Where two links of a robot arm meet, a 1 mm gap separates a turning housing from the next link's socket. Fill it, so that dirt stays out and painted metal never rubs on metal.

On the joint's axis, the housing's end face runs from 111 to 115 mm diameter. The socket's face runs from 99 to 108 mm, and a rubber band round it reaches 113 mm. A spigot of 97.9 mm passes through the middle and is in place before the socket closes over it.

The joint turns at up to 30 rpm, back and forth, all day. Its own bearing takes every load, so the ring carries none. Oil and gel may reach it. We use three per robot, 600 a year.

The ring only has to slide, dry, against paint and aluminium, and to shrug off oil. Acetal does both. As a flat washer it is laser cut from sheet, with no further work.

It is 0.8 mm thick in the 1 mm gap, so 0.2 mm of play remains and the joint is never pinched. The bore is 98.5 mm, which leaves 0.3 mm all round the spigot. The spigot keeps the ring centred, and the two links keep it captive.

The outside is 112 mm. That overlaps the housing's end face by 0.5 mm all round and covers the mouth of its bore. It also stays 0.5 mm inside the edge of the rubber band, so the ring does not stand out where a cloth would catch it.

The part in CadQuery (millimetres):

```python
"""Large wear ring."""

import cadquery as cq

WEAR_RING = 1
spigot_d = 98  # output spigot, and the socket that takes it
band_d = 113


def make_ring(outside, inside, z0, z1):
    """Tubes, bands, washers and seals."""
    return (
        cq.Workplane("XY", origin=(0, 0, z0))
        .circle(outside / 2)
        .circle(inside / 2)
        .extrude(z1 - z0)
    )


result = make_ring(band_d - 1, spigot_d + 0.5, 0, WEAR_RING - 0.2)
```
